In a toy tank's track gearbox, this double gear takes the drive from a 10-tooth, module 0.5 nylon pinion at 9.5 mm centres and passes it to a 34-tooth nylon gear at 18.4 mm centres. The reductions are 2.8 and 2.83. Both neighbours have 20 degree involute teeth, the driving pinion's shifted out by 0.25 module and the driven gear's shifted in by as much. It turns on a fixed 2 mm steel pin, between stops 7.0 mm apart. Counted from its outboard face, the driving pinion covers the first 2.3 mm and the driven gear lies from 2.85 to 6.65 mm. The driven axle sees 0.15 N m when a track jams, and normally turns at 112 rpm. The box is greased and closed; 100,000 gears are needed yearly.

The ratios and centres give 28 teeth of module 0.5 on the input. For the output, 12 teeth of module 0.8 fit 18.4 mm centres. At a jam the pinion passes 0.15 / 2.83 = 53 mN m, or 11 N on its 4.8 mm pitch radius. Over 3.8 mm of shared face that is about 13 MPa at the tooth root, low enough for a plastic tooth that is hit often. The input teeth are worked harder: the same 53 mN m is 7.6 N on their 7 mm pitch radius. Acting 0.75 mm above a root 0.74 mm thick and 2.2 mm wide, it gives about 28 MPa, still under half of acetal's yield of some 65 MPa.

Both neighbours are nylon, so I choose acetal, which wears better against nylon than nylon does. It is moulded in one piece: a 2.2 mm thick wheel, with the pinion running on to 6.7 mm overall, which leaves 0.3 mm of end play. The bore is 2.12 mm to run freely on the pin. The gate sits in a dimple 3 mm across and 0.4 mm deep in the wheel's flat face, so its stub can't rub on the stop.

CAD program (build123d, mm):

```python
"""Third gear."""

import math
from build123d import *

DRAFT = 1.0
CORE_DRAFT = 0.6  # a post's draft, unless another is given
PIN_FREE = 2.12
GATE_DIMPLE, GATE_STUB = (3.0, 0.4), (2.4, 0.1)  # across and deep: a gear's sprue is cut off under its face
FINE, COARSE, SHIFT, BACKLASH = 0.5, 0.8, 0.25, 0.14
THIRD_TEETH = 28
FINAL_PINION = 12
LAYER = 2.55
FIRST_Z = 13.4
THIRD_FACE = 2.2
FINAL_Z = 1.65


def lean(height, degrees=DRAFT):
    return abs(height) * math.tan(math.radians(degrees))


def polar(r, degrees, about=(0, 0)):
    return about[0] + r * math.cos(math.radians(degrees)), about[1] + r * math.sin(math.radians(degrees))


def outline(corners, inset=0.0, level=0.0, plane=Plane.XY):
    """The closed wire through rounded corners, set in by inset."""
    spots = [Vector(c[0], c[1], level) for c in corners]
    hand = math.copysign(1, sum(a.X * b.Y - b.X * a.Y for a, b in zip(spots, spots[1:] + spots[:1])))
    ends = []
    for k, (spot, corner) in enumerate(zip(spots, corners)):
        come, go = (spot - spots[k - 1]).normalized(), (spots[(k + 1) % len(spots)] - spot).normalized()
        turn = math.atan2(come.cross(go).Z, come.dot(go))
        spot = spot + Vector(-come.Y - go.Y, come.X + go.X) * (hand * inset / (1 + come.dot(go)))
        radius = corner[2] if len(corner) > 2 else 0
        reach = max(radius - inset * math.copysign(1, turn * hand), 0.2) * abs(math.tan(turn / 2)) if radius else 0
        ends.append((spot - come * reach, come, spot + go * reach))
    edges = []
    for (start, way, end), following in zip(ends, ends[1:] + ends[:1]):
        if (end - start).length > 1e-6:
            edges.append(Edge.make_tangent_arc(start, way, end))
        edges.append(Edge.make_line(end, following[0]))
    return plane.from_local_coords(Wire(edges))


def turned(profile, at=(0, 0), plane=Plane.XY):
    """A profile (radius, level) revolved about the plane's normal through at."""
    solid = Solid.revolve(Face(outline(profile, plane=Plane.XZ)), 360, Axis.Z)
    return plane.from_local_coords(solid.translate((at[0], at[1], 0)))


def post(at, root, tip, d, draft=CORE_DRAFT, plane=Plane.XY):
    """A round post, d across at its tip and wider at its root."""
    return turned([(0, root), (d / 2 + lean(tip - root, draft), root), (d / 2, tip), (0, tip)], at, plane)


def bore(at, mouth, end, d, lead=0.3, plane=Plane.XY):
    """A straight hole with a lead-in at its mouth."""
    way = math.copysign(1, end - mouth)
    entry = [(d / 2 + lead, mouth - way * 0.02), (d / 2, mouth + way * lead)] if lead else [(d / 2, mouth)]
    return turned([(0, entry[0][1]), *entry, (d / 2, end), (0, end)], at, plane)


def less(a, *others):
    return Compound(a.cut(*others).solids())


def gear_outline(teeth, module, shift, turn=0.0, span=None):
    """Edges of involute teeth, the first centred at turn degrees; span picks a run of them."""
    r, pressure = module * teeth / 2, math.radians(20)
    base, root, tip = r * math.cos(pressure), r + module * (shift - 1.25), r + module * (shift + 0.9)
    involute = lambda a: math.tan(a) - a
    half = lambda at: math.degrees((math.pi / 2 + 2 * shift * math.tan(pressure) - BACKLASH) / teeth + involute(pressure) - involute(math.acos(min(base / at, 1))))
    foot, edges = max(base, root), []
    levels = (foot, (foot + tip) / 2, tip)
    for k in span or range(teeth):
        middle = turn + 360 * k / teeth
        rise, fall = ([polar(at, middle + s * half(at)) for at in levels] for s in (-1, 1))
        start, end = (polar(root, middle + s * half(foot)) for s in (-1, 1))
        tooth = [Edge.make_three_point_arc(*rise), Edge.make_line(rise[2], fall[2]), Edge.make_three_point_arc(*fall[::-1])]
        if foot > root:
            tooth = [Edge.make_line(start, rise[0]), *tooth, Edge.make_line(fall[0], end)]
        edges += [*tooth, Edge.make_line(end, polar(root, middle + 360 / teeth - half(foot)))]
    return edges


def gate_stub(at, floor):
    return post(at, floor + 0.1, GATE_STUB[1], GATE_STUB[0], 0)


def dimple(at):
    """The hollow in a gear's face at z = 0, round the stub of its sprue."""
    return less(post(at, -0.1, GATE_DIMPLE[1], GATE_DIMPLE[0], 15), gate_stub(at, GATE_DIMPLE[1]))


def pinion_face(teeth, module):
    """A pinion, with a tooth on +x."""
    return Face(Wire(gear_outline(teeth, module, SHIFT)))


def wheel_face(teeth, module):
    """A wheel, with a gap on +x."""
    return Face(Wire(gear_outline(teeth, module, -SHIFT, 180 / teeth)))


THIRD_Z = FIRST_Z - 2 * LAYER
THIRD_LONG = THIRD_Z - FINAL_Z + 0.05
GEAR_GATE = (0, 4.0)

with BuildPart() as gear:
    extrude(wheel_face(THIRD_TEETH, FINE), THIRD_FACE, dir=(0, 0, 1))
    extrude(pinion_face(FINAL_PINION, COARSE), THIRD_LONG, dir=(0, 0, 1))
    add([bore((0, 0), 0, THIRD_LONG + 1, PIN_FREE, 0.2), dimple(GEAR_GATE)], mode=Mode.SUBTRACT)

result = gear.part
```
